A sheet-steel housing stands upright across a robot's rear deck and steadies the water inlet. Its flanks need bracing against sideways push from the supply hose.

- Datum: the corner where the housing's flank meets the deck.
- The deck falls 6.8° toward the rear.
- The flank is vertical and rises more than 245 mm; the housing is of 2.5 mm sheet.
- A 32 mm cage rail passes overhead, its centre 21.5 mm outboard and 260 mm up.
- A deck rim begins 89 mm outboard.
- A hose that turns off sideways at full flow pushes with about 420 N, 155 mm above the deck. One brace stands on each side, 568 mm apart at the flanks.
- Spray and heat.
- 24 a year.

The push is small: 420 N × 0.155 m = 65 N m, or about 105 N up and down at two feet some 620 mm apart. A flat gusset across the robot takes that in its own plane, so no folds are needed. I cut it from 2.5 mm mild steel, the housing's own thickness, which suits both for welding.

The foot is 56 mm wide and ends 33 mm short of the deck rim, which leaves room for the torch. The outer edge rises 194 mm. From a shoulder there, the top slopes up to 242 mm at the flank, so the weld to the housing is long while the sheet stays under the cage rail.

The two shoulder corners are rounded, 5 mm outside and 10 mm inside. The plate is flat and has no handed features, so it serves both flanks.

CAD program (build123d, mm):

```python
"""Housing wing.

x runs outboard from the robot's middle plane, y up from the floor, z through the sheet. The brief's datum lies at x = 284, y = 757.6.
"""

from functools import cache
from build123d import *

SKIN_T = 3
DECK_Z = 797
DECK_SLOPE = 6.8
KINK_X = 357
DECK_R = 4
HOUSING_Y = 284
HOUSING_T = 2.5
WING_X, WING_Y, WING_Z, WING_SHOULDER, WING_TOP = 714, 340, 952, 26, 1000  # a gusset on each flank of the housing


def point(frame, *at):
    return (frame * Pos(*at)).position


def at_x(a, b, x):
    a, b = Vector(a), Vector(b)
    return a + (b - a) * ((x - a.X) / (b.X - a.X))


AFT = Pos(KINK_X, 0, DECK_Z - DECK_R) * Rot(0, DECK_SLOPE, 0) * Pos(0, 0, DECK_R)  # underside of the deck behind its kink


def outline(corners):
    """A face through corners (x, y); a third number rounds the corner or, if negative, chamfers it."""
    if sum(a[0] * b[1] - a[1] * b[0] for a, b in zip(corners, corners[1:] + corners[:1])) < 0:
        corners = corners[::-1]
    with BuildSketch() as sketch:
        Polygon(*[c[:2] for c in corners], align=None)
        for x, y, size in (c for c in corners if len(c) > 2 and c[2]):
            corner = sketch.vertices().sort_by_distance((x, y, 0))[0]
            fillet(corner, size) if size > 0 else chamfer(corner, -size)
    return sketch.sketch


def slab(shape, z0, z1, plane=Plane.XY, mode=Mode.ADD):
    """Extrudes a sketch, or a list of corners, from z0 to z1 over a plane."""
    shape = outline(shape) if isinstance(shape, list) else shape
    extrude(plane.offset(z0) * shape, amount=z1 - z0, dir=plane.z_dir, mode=mode)


@cache
def make_housing_wing():
    foot, neck = at_x(point(AFT, 0, 0, SKIN_T), point(AFT, 1, 0, SKIN_T), WING_X - HOUSING_T / 2).Z, WING_Y - WING_SHOULDER
    with BuildPart() as wing:
        slab([(HOUSING_Y, foot), (WING_Y, foot), (WING_Y, WING_Z, 5), (neck, WING_Z, 10), (HOUSING_Y, WING_TOP)], -HOUSING_T / 2, HOUSING_T / 2)
    return wing.part


result = make_housing_wing()
```
